A spraying drone's electronics sit on a flat frame plate. This piece closes them in from below; a canopy does so from above. Heights count from the plate's underside, x and y from its centre, in mm.

- Canopy: rim at 0, 274 x 360, waisted to 244 halfway; follow its outline. A 2 mm foam strip under it should be squeezed to 1.35. Its 8 mm bosses with M3 threads end at +52, at (±112, ±92).
- Frame: M3 threads face down at (±80, ±46).
- Two battery sockets, 16 x 36 (long side along y), at (±13, 0). Mouths at -17.35. A flange above, underside at -13.25, carries a 3 mm sponge ring to be squeezed to 2.1.
- Panel sockets, 12 mm, at (±104, -58) and (104, 58).
- Battery straps below can reach up to -19.7.
- IP33: neither spray nor a 2.5 mm rod may get in from outside. 200 Pa of rotor wash; condensation must run out.
- 500 a year.

The sockets settle the depth. With the floor's underside level with their mouths and a 2 mm wall, the sponge is squeezed to 2.1 mm. The rim stops at -1.35, which sets the foam strip.

I mould it in ABS, because one shot then forms the tray and eight posts. Formed sheet would need the posts added.

Four posts rise to the frame and four to the canopy's bosses, where 8.3 mm cups centre them. All are hollow, with 2 mm walls and 1 degree of draft, so M3 screws go up inside from below and no thick lump sinks the surface. Each has a 1 mm cove at its root.

The wall stands nearly upright for 4 mm under the rim, then slopes in to the floor. The battery openings leave 0.5 mm round each socket; the sponge seals that gap. Two slots at (0, ±120), each 2 mm wide and 8 mm long, drain the floor. Round 3 mm holes would fail IP33, because its 2.5 mm rod passes with 0.5 mm to spare. A slot stops the rod and has twice such a hole's area to drain through.

CAD program (CadQuery, mm):

```python
"""Lower shell. Here z = 0 lies 22 mm above the frame plate's underside, from which the brief counts heights; x and y are the same."""

import math
import cadquery as cq


def sin(degrees):
    return math.sin(math.radians(degrees))


def cos(degrees):
    return math.cos(math.radians(degrees))


def tan(degrees):
    return math.tan(math.radians(degrees))


def four(x, y):
    return [(x, -y), (-x, -y), (-x, y), (x, y)]


CLEAR = {3: 3.4, 4: 4.5, 5: 5.5, 6: 6.4, 8: 8.4}  # ISO 273 clearance holes
SHELL_WALL = 2
RIM_Z = -22
SHELL_CORNER = 18
SHELL_COVE = SHELL_WALL / 2
NOSE_Y, NOSE_CORNER, FACET_R, FACET_X = 180, (52, 176), 165, 68
SHOULDER_X, SHOULDER_Y, WAIST_X, WAIST_Y = 137, 84, 122, 40
GASKET_GAP = 1.35
TUB_TOP, TUB_BAND, TUB_DEPTH, TUB_LEAN = RIM_Z - GASKET_GAP, 4, 16, 40
TUB_Z = TUB_TOP - TUB_DEPTH
CANOPY_POSTS, POST_TOP = four(112, 92), 30
PORTS, USB_AT, PORT_D = [(-104, -58), (104, -58)], (104, 58), 12
INLETS = [(-13, 0), (13, 0)]
INLET_W = 36
INLET_L = 16
INLET_PLAY = 0.5
DRAINS, DRAIN_SLOT = [(0, -120), (0, 120)], (8, 2)  # too narrow for the 2.5 mm rod of IP33
PLATE_T = 2
PLATE_GAP = 40
DECK_Z = PLATE_GAP / 2 + PLATE_T
STANDOFFS = four(80, 46)


def rod(start, way, d, length):
    return cq.Solid.makeCylinder(d / 2, length, cq.Vector(*start), cq.Vector(*way))


def pin(start, way, d, length, draft):
    """A cone that narrows by its draft from d at start."""
    return cq.Solid.makeCone(d / 2, d / 2 - length * tan(draft), length, cq.Vector(*start), cq.Vector(*way))


def shell_plan(inset):
    """The shell's outline at its rim: nose, arm facets, shoulders and waist."""
    facet = lambda x: (x, (FACET_R - x * cos(60)) / sin(60))
    side = [NOSE_CORNER, facet(FACET_X), facet(SHOULDER_X), (SHOULDER_X, SHOULDER_Y), (WAIST_X, WAIST_Y)]
    right = [(x, -y) for x, y in side] + side[::-1]
    left = [(-x, -y) for x, y in right]
    outline = (
        cq.Workplane("XY")
        .polyline(right)
        .threePointArc((0, NOSE_Y), left[0])
        .polyline(left)
        .threePointArc((0, -NOSE_Y), right[0])
        .wire()
        .val()
    )
    plan = cq.Face.makeFromWires(outline)
    plan = plan.fillet2D(SHELL_CORNER, plan.Vertices())
    return plan.outerWire().offset2D(-inset)[0]


def tub_body(wall):
    """The lower shell as one solid; with wall, the room inside it."""
    knee = TUB_TOP - TUB_BAND + wall * tan(TUB_LEAN / 2)
    outline = shell_plan(wall + 0.2).translate(cq.Vector(0, 0, knee))
    band = cq.Workplane("XY").add(outline).toPending().extrude(TUB_TOP - knee, taper=-2)
    return (
        cq.Workplane("XY")
        .add(outline)
        .toPending()
        .extrude(TUB_Z + wall - knee, taper=TUB_LEAN)
        .union(band)
        .faces("<Z")
        .edges()
        .fillet(SHELL_COVE + SHELL_WALL - wall)
    )


def tub_features():
    """Hollow posts that carry screws up from below, and what the cavity's pins form: their wells and the sockets' holes."""
    posts, holes = [], []
    for x, y, top, d in [(x, y, POST_TOP, 12) for x, y in CANOPY_POSTS] + [(x, y, -DECK_Z, 11.5) for x, y in STANDOFFS]:
        foot = rod((x, y, TUB_Z + SHELL_WALL), (0, 0, -1), d + 6 * SHELL_COVE, 1)
        posts.append(
            cq.Workplane(pin((x, y, top), (0, 0, -1), d, top - TUB_Z - 1.5, -1))
            .union(foot)
            .edges(cq.selectors.RadiusNthSelector(1))
            .fillet(SHELL_COVE)
        )
        holes += [
            pin((x, y, top - SHELL_WALL), (0, 0, -1), d - 2 * SHELL_WALL, top - TUB_Z, -1),
            rod((x, y, top), (0, 0, -1), CLEAR[3], SHELL_WALL),
        ]
    # cups that locate the canopy
    cup = (
        cq.Workplane("XZ")
        .polyline([(4.15, 0), (6, 0), (5.9, 2), (4.6, 2)])
        .close()
        .revolve(360, (0, 0, 0), (0, 1, 0))
    )
    posts += [cup.translate((x, y, POST_TOP)) for x, y in CANOPY_POSTS]

    floor = (0, 0, TUB_Z)
    holes += [
        cq.Workplane("XY", origin=floor)
        .pushPoints(PORTS + [USB_AT])
        .circle(PORT_D / 2 + 0.1)
        .extrude(SHELL_WALL),
        cq.Workplane("XY", origin=floor)
        .pushPoints(INLETS)
        .rect(INLET_L + 2 * INLET_PLAY, INLET_W + 2 * INLET_PLAY)
        .extrude(SHELL_WALL)
        .edges("|Z")
        .fillet(2),
        cq.Workplane("XY", origin=floor)
        .pushPoints(DRAINS)
        .slot2D(*DRAIN_SLOT)
        .extrude(SHELL_WALL),
    ]
    return posts, holes


posts, holes = tub_features()
tub = tub_body(0).cut(tub_body(SHELL_WALL))
for post in posts:
    tub = tub.union(post)
for hole in holes:
    tub = tub.cut(hole)

result = tub
```
